A stylus arm has to rock by a fraction of a degree with no friction and no play. Yours is the part it rocks on.

Datum: the pivot line, on top of the arm, x rearward. The arm is an aluminium tube, 1.2 mm square, and runs past the pivot both ways. Your part sits on its top. The frame above has a flat underside 2.0 mm over the arm's top, with an M1.6 screw entering from below at x 4.5. The diamond tip is at x −40.3. Ferrite discs on the arm begin 8 mm from the pivot on either side.

The arm swings 0.75° each way. At the tip your part may add no more than 1 mN for each 0.1 mm of movement. The only loads are the arm's weight and a few millinewtons from another spring. It works inside a closed barrel. 3,000 a year.

Jewels or a pin would bring clearance, and a micrometre of clearance is a reading. A bent leaf has none. It lies on the arm, stands upright across the 2 mm gap and lies flat again under the frame. The upright does the bending.

The strip is phosphor bronze, 0.1 mm thick and 2 mm wide. With 1.9 mm of upright its stiffness is 110,000 x 2 x 0.1³ / 12 / 1.9 = 9.6 N mm a radian. At the tip that is about 0.6 mN for each 0.1 mm, inside the limit. At full swing the stress is only about 40 MPa, so it should not tire.

The lower flat is 4 mm long, for bonding to the arm. The upper one widens to a 4 x 4 mm tab with a 1.8 mm hole for the screw. Both stay clear of the ferrite discs.

It is laser cut from spring-hard foil and bent to an inside radius of 0.3 mm.

The part in OpenSCAD (millimetres):

```openscad
// Pivot spring.

$fn = 96;

SKID_D = 5.2;
NOSE_Z = SKID_D / 2;
ARM_W = 1.2;
ARM_TOP = NOSE_Z + ARM_W / 2;
SPINE_Z = 5.2;
PIVOT_X = -40;
PIVOT_SCREW_X = -35.5;
PIVOT_LEAF_T = 0.1;
PIVOT_LEAF_R = 0.3;
PIVOT_LEAF_ANGLE = 90;
PIVOT_LEAF_RISE = SPINE_Z - ARM_TOP - 0.1;
PIVOT_LEAF_LOWER = 4;
PIVOT_LEAF_UPPER = 6.5;
PIVOT_W = 2;
PIVOT_TAB_W = 4;
PIVOT_TAB_L = 4;
eps = 0.01;

function arc(centre, radius, from, to, steps = 24) =
    [for (i = [0 : steps])
        let (a = from + (to - from) * i / steps)
        centre + radius * [cos(a), sin(a)]];

// A strip along x with a lower and an upper flat; its underside leaves z = 0 at x = 0.
module cranked_leaf(width, t, r, angle, rise, lower, upper) {
    run = rise * tan(90 - angle);
    lower_bend = [-(r + t) * tan(angle / 2), r + t];
    upper_bend = [run + r * tan(angle / 2), rise - r];

    rotate([90, 0, 0])
        linear_extrude(height = width, center = true)
            polygon(concat(
                [[-lower, 0]],
                arc(lower_bend, r + t, -90, angle - 90),
                arc(upper_bend, r, 90 + angle, 90),
                [[run + upper, rise], [run + upper, rise + t]],
                arc(upper_bend, r + t, 90, 90 + angle),
                arc(lower_bend, r, angle - 90, -90),
                [[-lower, t]]
            ));
}

module spring() {
    difference() {
        union() {
            cranked_leaf(PIVOT_W, PIVOT_LEAF_T, PIVOT_LEAF_R, PIVOT_LEAF_ANGLE,
                         PIVOT_LEAF_RISE, PIVOT_LEAF_LOWER, PIVOT_LEAF_UPPER);
            translate([PIVOT_SCREW_X - PIVOT_X - PIVOT_TAB_L / 2, -PIVOT_TAB_W / 2, PIVOT_LEAF_RISE])
                cube([PIVOT_TAB_L, PIVOT_TAB_W, PIVOT_LEAF_T]);
        }
        translate([PIVOT_SCREW_X - PIVOT_X, 0, PIVOT_LEAF_RISE - eps])
            cylinder(r = 0.9, h = PIVOT_LEAF_T + 2 * eps);
    }
}

spring();
```
